- Joins a robot's roll reducer to its wrist housing, 326 mm ahead.
- Datum: the reducer's output face; the roll axis is the centreline. With the roll at zero, x points to the robot's left and y up.
- Rear: pilot bore 140 mm, 4 deep; twelve M8 threads on a 186 mm circle, with a standing part 14 mm behind the face; 6 mm dowel at (93, 0), midway between two threads, standing out 8 mm. An O-ring in the reducer's face, 156 x 3 mm, seals against this piece.
- Front: eight M8 at (±80.5, ±44.6) and (±55.4, ±73.5); 6 mm dowel at (0, 73), standing out 8 mm. A 126 mm round flange stands 10 mm out of the housing, its screw heads 5 mm more, and centres this piece.
- A 40 mm shaft turns along the axis. Grease comes through the reducer and must stop here, at a 40 x 52 x 7 shaft seal; old grease needs a way out.
- A gauge with two parallel pins sets the roll's zero. One pin enters the elbow, the other this piece: a 6 mm reamed hole, 14 deep, radial in the rear flange's rim, 9 mm ahead of the datum and 30° from x toward y.
- Load: 3,900 N m bending, 1,000 N m torsion at peak.
- Low mass matters. 400 a year.

Two flanges of different shape, a hollow body and low mass point to a casting. I choose A356, sand cast round a core, heat-treated to T6 and turned at both ends.

The body tapers from 162 to 154 mm with walls of about 9 mm. At the slim end the section modulus is 140 cm³, so 3,900 N m gives 28 MPa against a yield near 185.

The rear flange is 18 mm thick. An M8 x 30 screw then enters 12 mm and ends 2 mm short of the standing part. The front flange is 182 x 168 mm and 14 mm thick. Both screw sets go in from between the flanges, and a long ball-end key has to reach them.

A web near the rear holds the seal, so the rest of the tube stays dry. A plugged port through the rear flange lets old grease out.

A 126 mm bore, 24 mm deep, centres the front and clears the screw heads. The dowels enter radial slots, so they set only the angle.

The model, in build123d:

```python
"""Forearm tube."""

from functools import cache
from math import acos, atan2, cos, degrees, hypot, radians, sin
from types import SimpleNamespace as Size
from typing import NamedTuple
from build123d import *

class Holes(NamedTuple):
    """A pattern of holes that go down from a face. With tap, d is the thread, and fine its pitch if not coarse; sink is a counterbore (diameter, depth)."""

    face: Plane
    spots: list
    d: float
    depth: float
    tap: bool = False
    sink: tuple = None
    through: bool = False
    fine: float = 0

    @property
    def pitch(self):
        return self.fine or PITCH[self.d]


class Seat(NamedTuple):
    """A round, flat-bottomed cut: its floor, its diameter, its depth, and the lead-in at its mouth."""

    floor: Plane
    d: float
    depth: float
    lead: float = 0


class Slot(NamedTuple):
    """A round-ended slot that goes down from a face, and lies along that face's x."""

    face: Plane
    length: float
    width: float
    depth: float


def polar(r, angle):
    return r * cos(radians(angle)), r * sin(radians(angle))


def ring(pcd, count, start=0):
    return [polar(pcd / 2, start + 360 * k / count) for k in range(count)]


def corners(x, y):
    return [(x, y), (-x, y), (-x, -y), (x, -y)]


def rounded(x0, x1, y0, y1, r):
    """The four corner circles of a rounded rectangle."""
    return [(x1 - r, y1 - r, r), (x0 + r, y1 - r, r), (x0 + r, y0 + r, r), (x1 - r, y0 + r, r)]


def top(z, x=0, y=0):
    return Plane((x, y, z), (1, 0, 0), (0, 0, 1))


def under(z, x=0, y=0):
    return Plane((x, y, z), (1, 0, 0), (0, 0, -1))


def radial(axis, r, angle, lift=0):
    """A face that looks away from a plane's normal, at a radius, an angle and a height."""
    return Plane(axis.from_local_coords((*polar(r, angle), lift)), axis.z_dir, axis.from_local_coords(polar(1, angle)) - axis.origin)


def port(face):
    """The blind thread of a grease plug."""
    return Holes(face, [(0, 0)], GREASE_PLUG.d, GREASE_PLUG.tap, tap=True, fine=GREASE_PLUG.pitch)


def ways(ports, *lengths):
    """The narrow passages behind grease plugs."""
    return [Holes(p.face, p.spots, GREASE_PLUG.way, length, through=True) for p, length in zip(ports, lengths)]


def zero_seat(face, depth=14):
    """One of two parallel reamed holes, one on each link of a joint, for the two pins of the mastering gauge.

    They stand apart round the axis, so their spacing changes with the angle, and the gauge enters only within about 0.01 degrees of zero (0.03 in the wrist)."""
    return Holes(face, [(0, 0)], ZERO_PIN, depth)


def dowel_hole(face, spot, dowel):
    return Holes(face, [spot], dowel[0], dowel[1] / 2 + 1)


def dowel_slot(face, spot, dowel):
    """A pilot centres the piece and the dowel only clocks it, so the slot points at the pilot's axis and only its flanks fit"""
    at = face.from_local_coords(spot)
    return Slot(Plane(at, at - face.origin, face.z_dir), dowel[0] + 2 * DOWEL_FLOAT, dowel[0] + PLAY, dowel_hole(face, spot, dowel).depth)


def flipped(spots):
    """The same pattern seen from the other side."""
    return [(x, -y) for x, y in spots]


FOREARM_LENGTH = 1000
STOCK = 3  # on machined faces of castings
LEAD = 0.6
PLAY = 0.04
PITCH = {3: 0.5, 4: 0.7, 5: 0.8, 6: 1, 8: 1.25, 10: 1.5, 12: 1.75, 16: 2, 20: 2.5}
CLEAR = {3: 3.4, 4: 4.5, 5: 5.5, 6: 6.6, 8: 9, 10: 11, 12: 13.5}
GREASE_PLUG = Size(d=10, pitch=1, length=8, tap=12, way=6, sunk=1)  # DIN 906: its taper thread seals and locks in the parallel one
ZERO_PIN = 6
SMALL_DOWEL = (6, 16)
DOWEL_FLOAT = 1  # a dowel's room toward and away from the axis, in the slot of the piece that it clocks
ROOT_SEAL = (40, 52, 7)
R4 = Size(pilot=206, back=55, od=250, flange=18, nose=206, rim=20, bore=176, head=204, face=34, core=100, hollow=50, sleeve=61, register=140,
          bolts=ring(233, 12, 0), screw=8, taps=ring(186, 12, 15), tap=8, gear_taps=ring(86, 6, 0),
          case_seal=(212, 3), face_seal=(156, 3), dowel=((93, 0), SMALL_DOWEL), ratio=36.75)
REGISTER = 4  # depth of an output's pilot
BELT_SPAN = 319
BARREL_FRONT = 205
J4_ZERO_ANGLE = 30
WRIST_REAR = -435  # from the wrist centre
TUBE_LENGTH = FOREARM_LENGTH + WRIST_REAR - BARREL_FRONT - R4.face
TUBE_R, TUBE_TIP, TUBE_WALL, ROOT_R, ROOT_T, TIP_T = 81, 77, 9, 104, 18, 14
TIP_FLANGE = rounded(-91, 91, -84, 84, 36)
TIP_BOLTS = corners(*polar(92, 29)) + corners(*polar(92, 53))
ROOT_HOLES = Holes(under(0), flipped(R4.taps), CLEAR[8], ROOT_T, through=True)
TIP_HOLES = Holes(top(TUBE_LENGTH), TIP_BOLTS, CLEAR[8], TIP_T, through=True)
TUBE_MOUTH = 120
TUBE_WEB, TUBE_WEB_HOLE = (13, 27), 44  # with its seal it stops the reducer's grease, so that the rest of the tube stays dry
ROOT_SEAL_SEAT = Seat(under(TUBE_WEB[1] - 4), ROOT_SEAL[1], TUBE_WEB[1] - 4 - TUBE_WEB[0], LEAD)
TUBE_GREASE = [port(radial(Plane.XY, ROOT_R, 270, ROOT_T / 2))]  # the way out for the reducer's old grease
TUBE_WAYS = ways(TUBE_GREASE, ROOT_R - TUBE_MOUTH / 2)
WRIST_DOWEL_AT = (0, 73)
TUBE_SLOTS = [dowel_slot(under(0), *flipped(R4.dowel[:1]), R4.dowel[1]), dowel_slot(top(TUBE_LENGTH), WRIST_DOWEL_AT, SMALL_DOWEL)]
TUBE_ZERO = zero_seat(radial(Plane.XY, ROOT_R, J4_ZERO_ANGLE, ROOT_T / 2))
APEX = -BELT_SPAN
CARRIER = Size(seat=APEX - WRIST_REAR, flange=126, thick=10, bolts=ring(111, 4, 0))  # the round flange on the wrist housing, which centres the front


def hull_edges(circles, inset=0):
    """The arcs and tangents that wrap circles (x, y, r), given anticlockwise, less an inset."""
    circles = [(x, y, r - inset) for x, y, r in circles]
    pairs = list(zip(circles, circles[1:] + circles[:1]))
    normals = [degrees(atan2(b[1] - a[1], b[0] - a[0]) - acos((a[2] - b[2]) / hypot(b[0] - a[0], b[1] - a[1]))) for a, b in pairs]
    rim = lambda c, angle: Vector(c[:2]) + Vector(polar(c[2], angle))
    edges = []
    for (a, b), before, after in zip(pairs, normals[-1:] + normals, normals):
        edges.append(Edge.make_three_point_arc(rim(a, before), rim(a, before + (after - before) % 360 / 2), rim(a, after)))
        edges.append(Edge.make_line(rim(a, after), rim(b, after)))
    return edges


def hull(circles, inset=0):
    return Face(Wire(hull_edges(circles, inset)))


def shape(points, plane=Plane.XY):
    """A sketch through points (u, v); a third number rounds that corner."""
    with BuildSketch(plane) as sketch:
        Polygon(*[p[:2] for p in points], align=None)
        for u, v, r in (p for p in points if len(p) > 2):
            fillet(sketch.vertices().sort_by_distance((u, v))[0], r)
    return sketch.sketch.face()


def spin(points, plane=Plane.XY, mode=Mode.ADD):
    """Revolves a half section (r, z) about the plane's normal."""
    revolve(shape(points, Plane(plane.origin, plane.x_dir, -plane.y_dir)), Axis(plane.origin, plane.z_dir), mode=mode)


def core_depth(holes):
    """How deep a tapped hole is drilled."""
    return holes.depth + (0 if holes.through else 3 * holes.pitch)


def drill(*patterns):
    for h in patterns:
        over = 3  # a mouth in a rough face
        points = [(0, over), (h.sink[0] / 2, over + 20), (h.sink[0] / 2, -h.sink[1]), (h.d / 2, -h.sink[1])] if h.sink else [(0, over), (h.d / 2, over)]
        points[0] = (0, points[1][1])
        end = h.depth + over * h.through
        points += [(h.d / 2, -end)]
        if h.tap and not h.through:
            points += [((h.d - h.pitch) / 2, -end), ((h.d - h.pitch) / 2, -core_depth(h))]
        tool = Solid.revolve(shape(points + [(0, points[-1][1])], Plane.XZ), 360, Axis.Z)
        with Locations(*[h.face.location * Pos(*spot) for spot in h.spots]):
            add(tool, mode=Mode.SUBTRACT)


def bore(*seats):
    for s in seats:
        r = s.d / 2
        mouth = [(r, s.depth - s.lead), (r + s.lead + 0.5, s.depth + 0.5), (0, s.depth + 0.5)] if s.lead else [(r, s.depth), (0, s.depth)]
        spin([(0, 0), (r, 0)] + mouth, s.floor, Mode.SUBTRACT)


def mill_slots(*slots):
    for s in slots:
        with BuildSketch(s.face) as outline:
            SlotOverall(s.length, s.width)
        extrude(outline.sketch, -s.depth, mode=Mode.SUBTRACT)


@cache
def tube_skin():
    with BuildPart() as skin:
        spin([(0, -REGISTER - STOCK), (R4.register / 2 + STOCK, -REGISTER - STOCK), (R4.register / 2 + STOCK, -STOCK), (ROOT_R, -STOCK, 2), (ROOT_R, ROOT_T + STOCK, 2),
              (TUBE_R, ROOT_T + STOCK), (TUBE_R - 1, 120, 400), (TUBE_TIP, TUBE_LENGTH - 5), (0, TUBE_LENGTH - 5)])
        extrude(top(TUBE_LENGTH - TIP_T - STOCK) * hull(TIP_FLANGE), TIP_T + 2 * STOCK)
    return skin.part


@cache
def tube_room():
    with BuildPart() as room:
        (rear_face, front_face), hole = TUBE_WEB, TUBE_WEB_HOLE / 2
        spin([(0, -30), (TUBE_MOUTH / 2, -30), (TUBE_MOUTH / 2, rear_face), (hole, rear_face), (hole, front_face), (TUBE_R - TUBE_WALL, front_face, 10), (TUBE_TIP - TUBE_WALL, TUBE_LENGTH - 34, 20),
              (TUBE_MOUTH / 2, TUBE_LENGTH - 16, 6), (TUBE_MOUTH / 2, TUBE_LENGTH + 30), (0, TUBE_LENGTH + 30)])
    return room.part


TUBE_SEAT = Seat(top(TUBE_LENGTH - 24), CARRIER.flange, 24, LEAD)
COLLARS = (TUBE_R + 2, TUBE_TIP + 2)  # radii to which the backs of the flanges are faced

with BuildPart() as tube:
    add(tube_skin())
    add(tube_room(), mode=Mode.SUBTRACT)
    r = (R4.register - PLAY) / 2
    spin([(0, -10), (0, -REGISTER + 0.5), (r - LEAD, -REGISTER + 0.5), (r, -REGISTER + 0.5 + LEAD), (r, 0), (130, 0), (130, -10)], mode=Mode.SUBTRACT)
    for r, z in zip(COLLARS, (ROOT_T, TUBE_LENGTH - TIP_T - 6)):
        spin([(r, z), (130, z), (130, z + 6), (r, z + 6)], mode=Mode.SUBTRACT)
    split(bisect_by=top(TUBE_LENGTH), keep=Keep.BOTTOM)
    bore(TUBE_SEAT, ROOT_SEAL_SEAT)
    mill_slots(*TUBE_SLOTS)
    drill(ROOT_HOLES, TIP_HOLES)
    drill(*TUBE_GREASE, *TUBE_WAYS, TUBE_ZERO)

result = tube.part
```
